A folding propeller blade must swing freely although the M8 bolt through it is fully tight, and this part makes that possible. The bolt clamps it between a hub below and a bridge above. Round it, from the hub upward, lie a 1 mm PTFE washer, the nylon blade's root, 12 mm thick with a 12 mm eye, a second 1 mm washer, and a wave spring that gives the wanted 100 N when 0.7 mm high. At 2,700 rpm the blade pulls outward with about 1.5 kN. The joint runs wet, and 1,200 are needed a year.

The bush takes the bolt's clamping force, so its length alone sets how hard the blade is held. 12 + 2 × 1 + 0.7 = 14.7 mm keeps the spring at its 100 N, however tight the bolt is.

Outside it is 11.8 mm, which gives the blade 0.2 mm of play in its eye. The blade's pull then spreads over 11.8 × 12 mm, about 11 MPa on the nylon, and a smooth steel surface replaces the bolt's thread, which would cut into the eye. The 8.2 mm bore passes the bolt and leaves a wall of 1.8 mm.

Stainless 303 doesn't rust in the eye and machines freely, so the bush is turned and parted off from bar.

The part in CadQuery (millimetres):

```python
"""Blade bush."""

import cadquery as cq

CLEAR = {2.5: 2.7, 3: 3.4, 4: 4.5, 5: 5.5, 6: 6.6, 8: 8.2}
ROOT_T = 12
WASHER_T = 1
SPRING_GAP = 0.7
BLADE_BUSH_D = 12

BLADE_BUSH_L, BLADE_BUSH_PLAY = ROOT_T + 2 * WASHER_T + SPRING_GAP, 0.2
d = BLADE_BUSH_D - BLADE_BUSH_PLAY
bore = CLEAR[8]
length = BLADE_BUSH_L

result = cq.Workplane("XY").circle(d / 2).circle(bore / 2).extrude(length)
```
